The sprocket pulls a rubber track round the rear of a robot.

1. Track: pitch 72 mm, with the pitch line 14 mm above the inner face. The band is 23 mm thick under a 9 mm tread. The tooth holes are 22 mm across the track and 38 along it, narrowing to 35 at the tread.
2. Two rows of lugs, 30 mm high, run either side of the middle, 33 mm apart at their feet.
3. The axis is 238 mm above ground. The track round it must stay 65 mm clear of the ground, and run at 5 km/h at 100 rpm, with a tenth in hand for slip.
4. Hub: flange 90 mm across, its face 11 mm inboard of the track's middle; spigot 60 mm, 21.5 long; eight M8 on a 74 mm circle. A cap clamps from outside.
5. Torque 425 N m at peak. Mud and stones. Low mass matters. 120 a year.

Speed and ground clearance leave one tooth count. Twelve teeth give 5.2 km/h where 5.5 is needed, and fourteen bring the track within 60 mm of the ground, so it has thirteen. The root radius is 135 mm, which puts the pitch line at 149.

The teeth are 23 mm high, as deep as the band, so they fill the holes without reaching past it. They are 14 mm thick, 35 wide at the foot, and taper to a round nose that finds the hole. Peak torque puts 2.9 kN on a tooth, only 14 MPa at its foot, so 6061 does and keeps the mass down.

A rim 26 mm wide passes between the lugs. The web is 22 mm thick, 0.5 more than the hub's spigot, so the cap clamps the web. Six holes of 39 mm take out 0.4 kg and leave 40 mm between them.

At this number it is milled from a sawn disc.

CAD program (CadQuery, mm):

```python
"""Sprocket."""

import math
import cadquery as cq

LEAD = 1  # chamfer at both ends of the bore
TEETH = 13
ROOT_R = 135
TIP_R = 158
TOOTH_BASE, TOOTH_NOSE, TOOTH_ROOT, TOOTH_HALF = 35, 6, 6, 7
RIM_R, RIM_IN, RIM_HALF, RIM_ROUND, WEB_HALF, SPROCKET_BORE = 125, 116, 13, 4, 11, 60
SPROCKET_HOLE, SPROCKET_HOLE_R, SPROCKET_HOLE_ANGLE = 39, 79.5, 9.6
HUB_SCREW_R = 37
HUB_SCREW_ANGLE = 19.6


def towards(point, length, angle):
    return point[0] + length * math.cos(math.radians(angle)), point[1] + length * math.sin(math.radians(angle))


def bearing_of(a, b):
    return math.degrees(math.atan2(b[1] - a[1], b[0] - a[0]))


def ring_of(radius, count, start=0):
    return [towards((0, 0), radius, start + 360 * k / count) for k in range(count)]


def sprocket_section():
    side = [(SPROCKET_BORE / 2, WEB_HALF), (RIM_IN - 2, WEB_HALF), (RIM_IN, RIM_HALF), (RIM_R, RIM_HALF), (RIM_R, TOOTH_HALF), (TIP_R + 1, TOOTH_HALF)]
    return [*side, *[(r, -z) for r, z in side[::-1]]]


def toothed_wheel(half):
    """Straight flanks from the root circle to a round nose."""
    foot_angle = math.degrees(math.asin(TOOTH_BASE / 2 / ROOT_R))
    foot, nose = towards((0, 0), ROOT_R, foot_angle), (TIP_R - TOOTH_NOSE, 0)
    touch = towards(nose, TOOTH_NOSE, bearing_of(nose, foot) - math.degrees(math.acos(TOOTH_NOSE / math.dist(nose, foot))))
    touch_r, touch_angle = math.hypot(*touch), bearing_of((0, 0), touch)
    pitch = 360 / TEETH

    wheel = cq.Workplane("XY", origin=(0, 0, -half)).moveTo(foot[0], -foot[1])
    for k in range(TEETH):
        middle = k * pitch
        wheel = (
            wheel.lineTo(*towards((0, 0), touch_r, middle - touch_angle))
            .threePointArc(towards((0, 0), TIP_R, middle), towards((0, 0), touch_r, middle + touch_angle))
            .lineTo(*towards((0, 0), ROOT_R, middle + foot_angle))
            .threePointArc(
                towards((0, 0), ROOT_R, middle + pitch / 2),
                towards((0, 0), ROOT_R, middle + pitch - foot_angle),
            )
        )
    return (
        wheel.close()
        .extrude(2 * half)
        .edges("|Z")
        .filter(lambda e: abs(math.hypot(e.Center().x, e.Center().y) - ROOT_R) < 0.01)
        .fillet(TOOTH_ROOT)
    )


SPROCKET_HOLES = ring_of(SPROCKET_HOLE_R, 6, SPROCKET_HOLE_ANGLE)
SPROCKET_SCREWS = ring_of(HUB_SCREW_R, 8, HUB_SCREW_ANGLE)

sprocket = (
    cq.Workplane("XZ")
    .polyline(sprocket_section())
    .close()
    .revolve(360, (0, 0, 0), (0, 1, 0))
    .edges(cq.selectors.RadiusNthSelector(0))
    .chamfer(LEAD)
    .edges(">Z or <Z")
    .edges(cq.selectors.RadiusNthSelector(-1))
    .fillet(RIM_ROUND)
    .intersect(toothed_wheel(RIM_HALF + 1))
)

result = (
    sprocket.copyWorkplane(cq.Workplane("XY", origin=(0, 0, RIM_HALF)))
    .pushPoints(SPROCKET_HOLES)
    .hole(SPROCKET_HOLE)
    .pushPoints(SPROCKET_SCREWS)
    .hole(8.5)
)
```
